A robot's forearm has an open pocket on each side, one with a belt drive and one with cables. Both need closing against splash and dust, and one design should fit both: 3,000 a year.

Datum is the wrist axis on the forearm's flat side face, x towards the tool. The face is a long oval from x −229 to +55 and about 109 mm wide, narrower at the rear. It has seven M4 threads: (−194, ±33.5), (−124, ±46), (−28, ±47.5) and (48, 0). A pulley 33 mm across turns on the datum axis and stands 16 mm above the face; everything else is lower. The cover carries no load except knocks. It goes on with liquid sealant, and comes off for belt changes. Nothing outside should catch on a machine door.

At 3,000 a year a mould pays its way, and ABS is tough enough for knocks. Outline and screws mirror about the long axis, so the same moulding fits either side.

The cover is 20 mm high with a 2.5 mm skin. That leaves 17.5 mm inside, 1.5 mm above the pulley. A short, nearly upright rim, 5 mm high, follows the forearm's oval. Above it the sides slope in to a smaller flat top, which slides past edges and draws easily from the mould.

Each screw sits at the bottom of a well, on a land 3 mm thick close to the forearm's face. The heads are therefore sunk, and the screws clamp solid plastic instead of bending the skin. The wells start 8 mm wide for the M4 heads and widen outwards by about 1.4° of draft. The sealant goes on the rim and under each land, round the hole, because water in a well could otherwise creep in past the screw.

At the two rear screws, the plastic round the well alone would stop 0.13 mm short of the rim, and mould steel that thin would break. A solid web 8 mm wide therefore fills each gap. Beside the web the steel is about 1.2 mm thick at its root, and it widens from there.

The model, in FreeCAD:

```python
"""Forearm cover. The wrist axis is at x = 640, y = 0; the forearm's side face is z = 0, and z points outward."""

import FreeCAD as App
import Part
from FreeCAD import Vector
import math

Z = Vector(0, 0, 1)
DRAFT = math.tan(math.radians(1.2))


def both_sides(points):
    return [*points, *((x, -y, *more) for x, y, *more in reversed(points) if y)]


DOME_FOOT = 2
OVAL = both_sides([(411, -35, 43), (500, -54.5, 400), (695, -54, 53)])  # the outline of the side covers
OVAL_TOP = both_sides([(442, -24, 29), (515, -40.5, 340), (682, -40, 39)])
FORE_COVER_H, FORE_COVER_RIM, SHELL, SCREW_LAND = 20, 5, 2.5, 3
FORE_SCREWS = both_sides([(446, 33.5), (516, 46), (612, 47.5), (688, 0)])
FORE_WEBS, WEB_W = both_sides([(444.5, 39.7)]), 8  # they fill the slits between the rear bosses and the rim, too thin for mould steel


def inward(points, by):
    """An anticlockwise outline's points, moved in by a distance."""
    moved = []
    for a, b, c in zip([points[-1], *points], points, [*points[1:], points[0]]):
        a, b, c = (Vector(p[0], p[1], 0) for p in (a, b, c))
        m, n = Z.cross(b - a).normalize(), Z.cross(c - b).normalize()
        moved.append(b + (m + n) * (by / (1 + m.dot(n))))
    return moved


def rounded(corners, inset=0, z=0):
    """An anticlockwise outline through (x, y, corner radius), at a height."""
    points, arcs = inward(corners, inset), []
    for a, b, c, corner in zip([points[-1], *points], points, [*points[1:], points[0]], corners):
        u, v = (a - b).normalize(), (c - b).normalize()
        r, half = max(corner[2] + math.copysign(1, u.cross(v).z) * inset, 1), math.acos(u.dot(v)) / 2
        arcs.append((b + u * (r / math.tan(half)), b + (u + v).normalize() * (r / math.sin(half) - r), b + v * (r / math.tan(half))))
    edges = []
    for a, b in zip(arcs, [*arcs[1:], arcs[0]]):
        edges += [Part.Arc(*a).toShape(), Part.LineSegment(a[2], b[0]).toShape()]
    return Part.Wire(edges).translated(Vector(0, 0, z))


def screw_wells(points, top):
    wells = []
    for x, y in points:
        hole = Part.makeCylinder(2.25, DOME_FOOT + SCREW_LAND, Vector(x, y, -DOME_FOOT))
        head = Part.makeCone(4, 4 + top * DRAFT, top - SCREW_LAND, Vector(x, y, SCREW_LAND))
        wells.append(hole.fuse(head))
    return wells


def screw_bosses(points, top, d=12.6):
    bosses = []
    for x, y in points:
        boss = Part.makeCone(d / 2, d / 2 + top * DRAFT, top + 1, Vector(x, y, -1))
        # the seam faces the rim, so the visible side of the boss is one face
        bosses.append(boss.rotated(Vector(x, y, 0), Z, math.copysign(90, y) if y else 0))
    return bosses


def forearm_cover_bodies():
    """The outside and the room of a forearm cover."""
    outside = Part.makeLoft([rounded(OVAL), rounded(OVAL, 0.4, FORE_COVER_RIM), rounded(OVAL_TOP, 0, FORE_COVER_H)], True, True)
    room = Part.makeLoft([rounded(OVAL, SHELL), rounded(OVAL, SHELL + 0.3, FORE_COVER_RIM - 1.3), rounded(OVAL_TOP, 1, FORE_COVER_H - SHELL)], True, True)
    return outside.cut(screw_wells(FORE_SCREWS, FORE_COVER_H)), room.cut(screw_bosses(FORE_SCREWS, FORE_COVER_H) + screw_bosses(FORE_WEBS, FORE_COVER_H, WEB_W))


outside, room = forearm_cover_bodies()

result = outside.cut(room)
Part.show(result)
```
